- Joins five plastic feelers so that any one swings them all, and works an inductive switch.
- Datum: shaft axis; y rearward, z toward the switch, x from mid-width.
- Shaft 3.2 mm, between cheeks 70 mm apart; side play under 1 mm. The feelers' bores (3.4 mm) do the bearing.
- Feelers at x 0, ±14, ±28. Heads 4.5 mm wide, y ±2.8, down to z −4.8, fins below. Studs 4.5 mm wide rise at y 21.2 to 23; each has a 1.2 mm nose pointing forward. The jaw under it starts at z −5.1 and opens from 0.8 to 1.0 mm.
- Switch: axis y 40, face z 1.04, 4 mm range on iron. Gap above 6 mm at rest; 0.6 mm and parallel after 8° of upward swing.
- Stops, in a 10 mm wide window: z −5.3 at y 52 below, z 1.9 at y 49 above.
- Spring hook, 0.8 mm wire, at x 9.8, y 11, pushes down with 4 N.
- A holder lifts any one feeler with up to 10 N, 22 mm behind the shaft.
- Carbon dust; 300 a year.

The switch sees its full 4 mm only on iron, so this is mild steel S235, zinc-plated against rust. Sheet of 0.91 mm wedges 0.1 mm tight at the root of the feelers' jaws. Laser and press brake suit the quantity.

The plate lies 4.2 mm below the shaft. Each feeler gets an open notch at the front and a window behind, both 4.7 mm wide, which leaves 0.1 mm a side and holds the pitch. The windows are 3.2 mm long, so a stud can come up and then slide forward.

Two bent-up lugs, 69.2 mm over their outer faces, set the side play. Their 3.6 mm holes stay clear of the shaft, so the plastic bores carry the load.

The tail bends down 8 degrees to form the target, which therefore lies flat before the switch at full swing. Its end bends up again into an 8 mm finger for the stops. Four 6 mm holes lighten the plate, and a 2.2 mm hole takes the spring.

The model, in CadQuery:

```python
"""Flap."""

from math import cos, radians, sin
import cadquery as cq

FEELERS, PITCH = 5, 14
INNER_W = FEELERS * PITCH
CHEEK_H = 8.5
CORNER_R, SMALL_R = 3, 1
FLAP_T, FLAP_R = 0.91, 1
FLAP_W, FLAP_TOP = 65, -4.2
FLAP_MID = FLAP_TOP - FLAP_T / 2
FLAP_L = 27
PRONG_L = 2.2
END_PLAY = 0.8
LUG_X = (INNER_W - END_PLAY) / 2
LUG_HALF, LUG_R = 2.8, 2
LUG_HOLE = 3.6  # clear of the shaft: the flap turns on the feelers' plastic bores
LEG_FRONT, LEG_REAR = 0.5, 6  # the leg that joins lug and flap
VENT_D, VENT_Y = 6, 16
KEY_PLAY = 0.2  # of windows and notches round the feelers
SWING = 8  # degrees to the upper stop, where the target, bent down as much, lies flat before the switch
TAIL_ROOT, TAIL_END, TARGET_FROM, TARGET_L = 26, 48, 33, 11.3  # the switch's target
FINGER_W, FINGER_L, FINGER_ANGLE = 8, 9.4, 10  # bent up into the stops' window
CRANK = (TARGET_FROM + TARGET_L * cos(radians(SWING)),
         FLAP_MID - TARGET_L * sin(radians(SWING)))  # from target to finger, in y and z
FIN_FRONT = -2.8
FIN_REAR = 23
HEAD_W = 4.5
STUD_FRONT = 21.2
HOOK_L = 1.2
WIRE, COIL_R, COIL_PITCH, COIL_X = 0.8, 2.2, 0.9, 7.6
UPPER_ANGLE, LOWER_ANGLE = 4, 9
SEAT_Y = (-FLAP_TOP * cos(radians(LOWER_ANGLE)) - COIL_R - WIRE / 2) / sin(radians(LOWER_ANGLE))
SEAT_D = 2.2
WRAP = 2.5 * 360 + UPPER_ANGLE - LOWER_ANGLE
COIL_L = COIL_PITCH * WRAP / 360
FEELER_X = [(i - (FEELERS - 1) / 2) * PITCH for i in range(FEELERS)]


def outline(*corners):
    """A polygon of (x, y) and rounded (x, y, radius) corners."""
    sketch = cq.Sketch().polygon([c[:2] for c in (*corners, corners[0])])
    for x, y, radius in (c for c in corners if len(c) == 3):
        sketch = sketch.reset().vertices(cq.selectors.NearestToPointSelector((x, y, 0))).fillet(radius)
    return sketch.reset()


def both_sides(*corners):
    """An outline, symmetric about y, from the corners of its right half."""
    return outline(*corners, *[(-c[0], *c[1:]) for c in reversed(corners)])


def bent_section(thickness, radius, *middle_line):
    """The section of a bent sheet."""
    points = [cq.Vector(*p) for p in middle_line]
    normals = [cq.Vector(a.y - b.y, b.x - a.x).normalized() for a, b in zip(points, points[1:])]
    left, right = [], []
    for point, n1, n2 in zip(points, [normals[0], *normals], [*normals, normals[-1]]):
        shift = (n1 + n2) * (thickness / 2 / (1 + n1.dot(n2)))
        turn = n1.cross(n2).z
        if abs(turn) < 1e-6:  # an end of the sheet
            left_r, right_r = (), ()
        elif turn > 0:
            left_r, right_r = (radius,), (radius + thickness,)
        else:
            left_r, right_r = (radius + thickness,), (radius,)
        left.append((point.x + shift.x, point.y + shift.y, *left_r))
        right.append((point.x - shift.x, point.y - shift.y, *right_r))
    return outline(*right, *reversed(left))


def flap_face():
    """The flap between its lugs, laid flat, with a notch and a window for each feeler and the spring's seat."""
    side, key, end = FLAP_W / 2, HEAD_W + KEY_PLAY, TARGET_FROM + TARGET_L + FINGER_L
    prong = FEELER_X[-1] + key / 2
    face = (
        both_sides((prong, 0), (prong, -PRONG_L, SMALL_R), (side, -PRONG_L, SMALL_R), (side, FLAP_L, CORNER_R),
                   (TAIL_ROOT / 2, FLAP_L, CORNER_R), (FINGER_W / 2, TAIL_END, CORNER_R),
                   (FINGER_W / 2, end, SMALL_R))
        .push([(x + PITCH / 2, VENT_Y) for x in FEELER_X[:-1]])
        .circle(VENT_D / 2, mode="s")
        .reset()
        .push([(COIL_X + COIL_L, SEAT_Y + SEAT_D / 2)])
        .circle(SEAT_D / 2, mode="s")
        .reset()
    )
    for front, rear in ((0, -FIN_FRONT), (STUD_FRONT, FIN_REAR)):
        length = rear - front + HOOK_L + KEY_PLAY
        face = face.push([(x, front + length / 2) for x in FEELER_X]).rect(key, length, mode="s").reset()
    return face


def lug_face():
    """A lug above its bend, in y and z."""
    foot = FLAP_TOP + FLAP_R
    return (
        outline((LEG_FRONT, foot), (LEG_REAR, foot), (LEG_REAR, -LUG_HALF), (LUG_HALF, LUG_HALF, LUG_R),
                (-LUG_HALF, LUG_HALF, LUG_R), (-LUG_HALF, -LUG_HALF), (LEG_FRONT, -LUG_HALF))
        .circle(LUG_HOLE / 2, mode="s")
        .reset()
    )


lug = LUG_X - FLAP_T / 2
tip = (CRANK[0] + FINGER_L * cos(radians(FINGER_ANGLE)), CRANK[1] + FINGER_L * sin(radians(FINGER_ANGLE)))

# plate, target and finger
flap = (
    cq.Workplane("YZ", origin=(-LUG_X, 0, 0))
    .placeSketch(bent_section(FLAP_T, FLAP_R, (-PRONG_L, FLAP_MID), (TARGET_FROM, FLAP_MID), CRANK, tip))
    .extrude(2 * LUG_X)
    .intersect(cq.Workplane("XY").placeSketch(flap_face()).extrude(-CHEEK_H))
)
for side in (-1, 1):
    leg = (
        cq.Workplane("XZ", origin=(0, LEG_REAR, 0))
        .placeSketch(bent_section(FLAP_T, FLAP_R, (side * FLAP_W / 2, FLAP_MID), (side * lug, FLAP_MID),
                                  (side * lug, -LUG_HALF)))
        .extrude(LEG_REAR - LEG_FRONT)
    )
    cheek = (
        cq.Workplane("YZ", origin=(side * lug - FLAP_T / 2, 0, 0))
        .placeSketch(lug_face())
        .extrude(FLAP_T)
    )
    flap = flap.union(leg).union(cheek)

result = flap
```
